We need the lengthwise rails of a tote rack: two on each of three levels, 6,000 a year.

Take the rail's middle as datum. The rack's posts face each other at 367.5 mm to either side. At the rail's axis each post has a hole for a 5 mm steel dowel, 24 mm long, of which 10 mm stays in the post. A slot 6.1 mm deep runs down that face of the post, so only the 2.2 mm wall behind it holds the dowel. Cross rails and posts are also tied on with bought corner connectors for slot 6, at the rail's inner, upper and lower faces. The outer face is what guests see. A 6 mm shelf panel lies on top, flush with the posts' outer faces, which are 20 mm apart from their inner ones.

A shelf holds 590 N, spread out; assume that its two lengthwise rails take all of it. The totes slide in over the rail by hand, indoors.

At 735 mm each, 6,000 rails are 4.4 km a year, which justifies a section of our own. It is a 20 x 20 mm extrusion in 6063-T6 with slots in three faces. The fourth, which guests see, is closed and has only a fine line. It is sawn to length and anodised.

Half a shelf's load, 295 N spread over 735 mm, makes 27 N m. The section has about 7,500 mm⁴, so the stress is 36 MPa and the rail sags about 3 mm before the panel helps.

Slot connectors hold by friction, and a shelf that creeps down its posts would be dangerous. So the dowels carry the load, 148 N each. The post's wall holds them 7.2 mm from the rail's end, which bends them with 1.1 N m, or 87 MPa; steel bears that easily. The core is extruded at 4.2 mm, opened at both ends with a 4.8 mm drill and reamed to 5 mm, 14 mm deep, for a press fit. Drill and reamer follow a hole that is already there, so neither can wander.

The part in CadQuery (millimetres):

```python
"""Side rail. Its length runs along z, with the origin in its middle, and y is up."""

import cadquery as cq

RACK_L = 775
PROFILE = 20
SLOT_OPEN = 6.2
SLOT_LIP = 1.8
SLOT_W = 11
SLOT_DEEP = 6.1
DOWEL = (5, 24)
DOWEL_OUT = 10
RAIL_L = RACK_L - 2 * PROFILE


def both_sides(half):
    return [*half, *[(-a, b) for a, b in reversed(half)]]


def bar(points):
    return cq.Workplane("XY", origin=(0, 0, -RAIL_L / 2)).polyline(points).close().extrude(RAIL_L)


def t_slot(closed=False):
    """The slot in the +y face of a 20 x 20 profile, slot 6."""
    half = PROFILE / 2
    lip, floor = half - SLOT_LIP, half - SLOT_DEEP
    cavity = [(SLOT_W / 2 - 2.7, floor), (SLOT_W / 2, floor + 2.7), (SLOT_W / 2, lip)]
    return bar(both_sides(cavity if closed else [*cavity, (SLOT_OPEN / 2, lip), (SLOT_OPEN / 2, half + 1)]))


def profile_rail():
    """Slots above, below and on the inner side; the outer side, -x, is closed and has a fine line."""
    rail = cq.Workplane("XY").box(PROFILE, PROFILE, RAIL_L).edges("|Z").fillet(1)
    for angle in (0, 90, 180, 270):
        rail = rail.cut(t_slot(closed=angle == 90).rotate((0, 0, 0), (0, 0, 1), angle))
    rail = rail.cut(bar([(-PROFILE / 2 - 0.5, -1), (-PROFILE / 2 + 0.5, 0), (-PROFILE / 2 - 0.5, 1)]))
    return rail.cut(cq.Workplane("XY", origin=(0, 0, -RAIL_L / 2)).circle(2.1).extrude(RAIL_L))


DOWEL_SEAT = DOWEL[1] - DOWEL_OUT

result = (
    profile_rail()
    .faces(">Z").workplane(origin=(0, 0, 0)).hole(DOWEL[0], DOWEL_SEAT)
    .faces("<Z").workplane(origin=(0, 0, 0)).hole(DOWEL[0], DOWEL_SEAT)
)
```
